The steel lid of a small pressure chamber weighs 4.7 kg and is lifted off by hand before every run. It has two handles, one for each hand; this is the design for both. The datum is the centre of the lid's flat top.

- Each handle uses two M4 threads, 8.5 mm deep, 39 mm to one side of the centre and 28.5 mm in front of and behind it.
- Six round nuts, 33 mm across, stand on a circle of 159 mm, the first at 30 degrees from the line through both handles. They are turned with a bar.
- The operator looks into a 15 mm window at the centre.
- One or two gloved fingers must fit under it.
- One handle may have to carry the whole lid, 46 N.
- The lid is wiped with alcohol, and gets cold and then warm, up to 50 °C.
- 80 handles a year.

Each handle is a strip of 304 stainless steel, 15 x 3 mm, cut by laser and bent to an arch with two feet. It needs no tool of its own, does not rust on a lid that is often cold and damp, and wipes clean.

The arch leaves 30 mm of width and 24 mm of height for the fingers. Its top is two large bends with a 4 mm flat between them, so no tight bend presses on the hand. As the laser leaves them, the strip's edges are square and can cut a glove or a finger that carries the lid. So they are rounded to 0.5 mm on both faces, all round, before the strip is bent.

Strength does not set the thickness. With the whole lid on one handle, the foot is weakest at its countersunk hole and sees about 23 x 12 / 11.2 mm³ = 25 MPa. The screws set it: an M4 countersink is 2.2 mm deep, which a 2 mm strip could not hold. In 3 mm the heads lie flush.

The feet make the handle 70 mm long. Their outer corners, rounded to 3 mm, stay 7 mm clear of the nearest nuts. The inner edge lies 31.5 mm from the lid's centre, so the view into the window stays open.

CAD program (build123d, mm):

```python
"""Lid handle. The origin is on the lid's top, midway between this handle's screws and 39 mm to the side of the lid's centre; y points to the rear, z up."""

from build123d import *

SIDES = (-1, 1)
CLEAR = {3: 3.4, 4: 4.5, 6: 6.6}
SINK = 2.24  # head of an ISO 10642 screw, in diameters
HANDLE_L = 70
HANDLE_W = 15
HANDLE_T = 3
HANDLE_ARCH = 36
HANDLE_H = 27
HANDLE_SCREW_Y = 28.5
HANDLE_CORNER, HANDLE_FLAT = 3, 4  # the arch is two bends with a flat between them
HANDLE_EDGE = 0.5  # rounding of the laser-cut edges, done before the strip is bent


def countersunk(d, depth, places):
    """Seats for ISO 10642 screws that enter downward."""
    with Locations(*places):
        CounterSinkHole(CLEAR[d] / 2, SINK * d / 2, depth, counter_sink_angle=90)


half, mid, knee = (HANDLE_ARCH - HANDLE_T) / 2, HANDLE_T / 2, 1.5 * HANDLE_T
crown, shoulder = HANDLE_H - mid, half - HANDLE_FLAT / 2
front = [(-HANDLE_L / 2, mid), (-half, mid), (-half, crown)]
with BuildPart() as part:
    with BuildSketch(Plane.YZ):
        with BuildLine():
            FilletPolyline(*front, *[(-y, z) for y, z in reversed(front)], radius=[knee, shoulder, shoulder, knee])
        trace(line_width=HANDLE_T)
    extrude(amount=HANDLE_W / 2, both=True)
    ends = part.edges().filter_by(Axis.Z).group_by(Axis.Y)
    fillet(ends[0] + ends[-1], HANDLE_CORNER)
    fillet(part.edges().filter_by(Axis.Y), HANDLE_EDGE)  # runs on along the bends and round the ends
    countersunk(4, HANDLE_T, [(0, y * HANDLE_SCREW_Y, HANDLE_T) for y in SIDES])

result = part.part
```
